- Job: pass the push of a gas spring to the lift carriage of a rotary evaporator, and hold the drive cable's connector.
- Datum: centre of the carriage's top face; x right, y rear.
- Carriage: M5 threads at x ±26, y 0. Behind each, a 6 mm wide leg continues the top face beyond y 20.
- Gas spring: at y -40, pushing up with 140 to 175 N. Its M5 stud is 11 long and takes a lock nut 6.2 high.
- Connector: M8 panel type, at y -22.
- Lead screw: 8 mm, at the origin, standing up through the arm when the lift is low.
- Fixed parts passed in the 155 mm stroke: a guard at y -50; cable clips on it from x 22 outward, back to y -42; a yoke with inner edges at x ±36 and y 16.
- Sheet in store: 1.21, 1.9, 3.04, 4.76 and 6.35 mm.
- Quantity: 3,000 a year.

The spring pushes 40 mm ahead of the screws, so this is a short cantilever, and a flat plate is enough. I use 4.76 mm S235, laser cut and zinc plated. It is the thickest gauge that the stud accepts: 11 - 6.2 leaves 4.8 mm.

Bending is worst on the line of the two screws, where the holes leave 44 mm of the 67 mm width: 175 x 40 / (44 x 4.76² / 6) = 42 MPa, far below the steel's yield of 235.

The plate runs on 13.5 mm behind the screws. This heel presses on the carriage's legs, so each screw pulls with 175 x 53.5 / 13.5 / 2 = 347 N.

Toward the spring the plate narrows to about 20 mm, since at full width it would hit the cable clips. Its sides and rear edge pass the yoke with 2.5 mm to spare. A 12 mm hole clears the lead screw by 2 mm all round, and an 8.4 mm hole takes the connector.

The part in OpenSCAD (millimetres):

```openscad
// Spring arm.

$fn = 96;

HEAVY = 4.76;
M5_CLEAR = 5.5;

LIFT_Y = 165;
LEG_X = 26;
STRUT_Y = 125;
LOOP_Y = 143;
ARM_SCREWS = [[-LEG_X, 0], [LEG_X, 0]];

eps = 0.01;

// A whole outline from its right half.
function mirrored(half) = concat(
    half,
    [for (i = [len(half) - 1 : -1 : 0]) [-half[i][0], half[i][1], half[i][2]]]
);

function unit(v) = v / norm(v);

// The arc of radius r that rounds corner p between its neighbours a and b.
function corner(a, p, b, r, steps = 24) =
    let (
        u = unit(a - p),
        v = unit(b - p),
        h = acos(u * v) / 2,
        c = p + unit(u + v) * r / sin(h),
        s = p + u * r / tan(h) - c,
        start = atan2(s[1], s[0]),
        turn = sign(cross(p - a, b - p)) * (180 - 2 * h)
    )
    [for (i = [0 : steps])
        c + r * [cos(start + turn * i / steps), sin(start + turn * i / steps)]];

// A face through (x, y, R); R rounds that corner.
module outline(points) {
    n = len(points);
    xy = [for (p = points) [p[0], p[1]]];
    polygon([
        for (i = [0 : n - 1])
            each corner(xy[(i + n - 1) % n], xy[i], xy[(i + 1) % n], points[i][2])
    ]);
}

module holes(d, z0, z1, at = [[0, 0]]) {
    for (p = at)
        translate([p[0], p[1], z0 - eps])
            cylinder(d = d, h = z1 - z0 + 2 * eps);
}

module arm() {
    difference() {
        linear_extrude(HEAVY)
            outline(mirrored([
                [10, STRUT_Y - LIFT_Y - 8, 6],
                [12, -30, 10],
                [LEG_X + 7.5, -8, 4],
                [LEG_X + 7.5, 13.5, 4]
            ]));
        holes(M5_CLEAR, 0, HEAVY, ARM_SCREWS);
        holes(12, 0, HEAVY);
        holes(8.4, 0, HEAVY, [[0, LOOP_Y - LIFT_Y]]);
        holes(6, 0, HEAVY, [[0, STRUT_Y - LIFT_Y]]);
    }
}

arm();
```
